Background: each wheel of a small vehicle rides up and down on two 16 mm hardened pillars. On each pillar run two linear ball bushes, 28 mm outside and 37 mm long, bonded into one 28.03 mm bore. A part is needed between them.

Requirements:
- Hold the bushes' centres 56 mm apart while the adhesive sets, and afterwards.
- Never touch the pillar, which stands still while the ring travels along it with the bushes.
- Drop into the bore by hand from its open end.
- Pass on the end load when the wheel drops to the bottom of its travel and the lower bush lands on a rubber pad. Allow 300 N with impact.
- Dry indoor use, some grease.
- Quantity: 480 a year.

Length is the size that matters: 56 mm between centres less one 37 mm bush leaves 19 mm. A plain ring turned from 6061-T6 bar does the job.

The outside is 27.8 mm, which gives 0.23 mm of play in the bore, so it drops in without scraping off the adhesive. The 20 mm hole leaves 2 mm all round the pillar.

The wall is then 3.9 mm thick, with a section of about 293 mm², so 300 N makes only 1 MPa. Aluminium is ample, and it turns quickly. All four edges have a 0.5 mm chamfer, which leads the ring into the bore and leaves no burr to hold the bushes apart.

The part in CadQuery (millimetres):

```python
"""Bush spacer."""

import cadquery as cq

SPACER_L = 10
BALL_BUSH_D, BALL_BUSH_L, BALL_BUSH_PITCH = 28, 37, 56  # LM16UU; two on each pillar take the wheel's overhang as a couple
BUSH_SPACER = (BALL_BUSH_D - 0.2, 20, BALL_BUSH_PITCH - BALL_BUSH_L)
LEAD_IN = 0.5


def spacer_ring(outer, inner, length=SPACER_L):
    return (
        cq.Workplane("XY")
        .circle(outer / 2)
        .circle(inner / 2)
        .extrude(length)
        .edges("%CIRCLE")
        .chamfer(LEAD_IN)
    )


result = spacer_ring(*BUSH_SPACER)
```
